- Sits inside a drone battery's end cap, behind a sprung finger latch. It steers the latch's stem, seats its spring and ends its travel.
- Datum, mm: x outward from the battery's centre plane, on the stem's axis.
- Cap: PC-ABS, offers a flat at x 11.05, 7.2 high, with a slot 3.0 wide for the stem. A rib stands 2.95 behind the axis.
- Stem: about 2.2 across here; it moves 1.5 along x.
- Spring: 3.6 across, must seat at x 12; up to 5.6 N.
- Latch: its inner face is at x 14.5 at rest and must stop at 13.0. That face has an opening 4.2 long and 7.0 high round the stem. The latch's hook arm starts 3.1 ahead of the axis.
- A finger may press with 30 N.
- Needed: 200,000 a year.

One small block does all three jobs, 5.8 long, 6.8 high and 1.95 thick. Moulded in PC-ABS, it glues well to a cap of the same plastic.

A 2.4 hole leaves the stem about 0.2 of play. Round it a pocket, 3.85 across and 1 deep, puts the spring's seat at x 12 and keeps its end centred.

The rim at x 13 is the stop. The block has to be longer than the 4.2 opening in the latch, or it would slip inside. At 5.8 it leaves a strip 0.8 wide on each side of the opening. The two strips square the latch up as it lands, and 30 N on their 11 mm² is under 3 MPa. The same length still clears the hook arm in front and the cap's rib behind.

Hole and pocket lie along one line, so a two-plate tool does it.

CAD program (CadQuery, mm):

```python
"""Latch guide. Holds the latch's post 5 inside the wall that holds its key, so that it can't rock. Its rim ends the key's travel, and squares it."""

import cadquery as cq

WALL = 1.0
SKIN = 1.25
GAP = 0.05  # bond line
LATCH_TRAVEL = 1.5
LATCH_PLATE = 15.75
BACKING_X = 11
GUIDE, GUIDE_HOLE, SPRING_X = (5.8, 6.8), 2.4, BACKING_X + WALL  # the cup that guides a latch's post and seats its spring
LATCH_SPRING = dict(outer=3.6)

(long, high), rim = GUIDE, LATCH_PLATE - SKIN - LATCH_TRAVEL
guide = (
    cq.Workplane("YZ", origin=(BACKING_X + GAP, 0, 0))
    .rect(long, high)
    .extrude(rim - BACKING_X - GAP)
    .edges("|X")
    .fillet(0.5)
    .faces(">X")
    .workplane(origin=(0, 0, 0))
    .hole(GUIDE_HOLE)
)
spring_seat = (
    cq.Workplane("YZ", origin=(SPRING_X, 0, 0))
    .circle((LATCH_SPRING["outer"] + 0.25) / 2)
    .extrude(2, taper=-1)
)

result = guide.cut(spring_seat)
```
